A 6.8 kg battery, 250 × 170 × 130 mm, lies on the flat floor of a rover's chassis with its length across the vehicle. Design what it sits in. The tray must stop it sliding lengthwise at 3.5 g, through foam pads 150 × 30 mm that are 4 mm thick when squeezed, one at each end.

From the battery's middle, four M5 studs rise from the floor at (±70, ±98) mm. Two hoops over the battery stand on the tray at these studs, their feet reaching 106 mm from the middle; they hold it down and sideways. Circuit boards begin 150 mm from the middle at each end, and the chassis walls are 127 mm away at the sides. Weight matters. Two a year.

The floor carries the weight, so the tray only has to locate: one 2 mm sheet of 5052, laser-cut and bent up at both ends. Nothing needs welding.

The lips stand 258 mm apart inside, which is the battery plus two squeezed pads. They are 36 mm high, enough to back a 30 mm pad above the bend. At 3.5 g the battery pushes with 6.8 × 9.81 × 3.5 = 233 N, about 20 mm above the base. Over a lip 212 mm wide that gives 233 × 20 / 141 = 33 MPa.

The width of 212 mm puts metal under the hoops' feet, and 5.5 mm holes fit over the studs. Two windows of 92 × 146 mm save weight; the battery still rests on 12 mm along each side and on a 24 mm strip in the middle.

The part in CadQuery (millimetres):

```python
"""Battery tray."""

import cadquery as cq

CLEAR = {3: 3.4, 4: 4.5, 5: 5.5, 6: 6.6, 8: 9, 10: 10.5}

TUB_R = 3
FOAM_ROOM = 4
BATTERY = (250, 170, 130)
TRAY_T, TRAY_W, TRAY_LIP = 2, 212, 36
TRAY_WINDOW, TRAY_WINDOW_X = (92, 146, 10), 58  # two, for lightness
HOOP_X = 70
HOOP_STUD_Y = 98
HOOP_STUDS = [(sx * HOOP_X, sy * HOOP_STUD_Y) for sx in (-1, 1) for sy in (-1, 1)]

LOW = (True, True, False)

inside = BATTERY[0] + 2 * FOAM_ROOM
room = (
    cq.Workplane("XY", origin=(0, 0, TRAY_T))
    .box(inside, TRAY_W, TRAY_LIP - TRAY_T, centered=LOW)
    .edges("|Y and <Z")
    .fillet(TUB_R)
)

length, width, radius = TRAY_WINDOW
windows = (
    cq.Workplane("XY")
    .pushPoints([(-TRAY_WINDOW_X, 0), (TRAY_WINDOW_X, 0)])
    .rect(length, width)
    .extrude(TRAY_T)
    .edges("|Z")
    .fillet(radius)
)

stud_holes = cq.Workplane("XY").pushPoints(HOOP_STUDS).circle(CLEAR[5] / 2).extrude(TRAY_T)

tray = (
    cq.Workplane("XY")
    .box(inside + 2 * TRAY_T, TRAY_W, TRAY_LIP, centered=LOW)
    .edges("|Y and <Z")
    .fillet(TUB_R + TRAY_T)
    .cut(room)
    .cut(stud_holes)
    .cut(windows)
)

result = tray
```
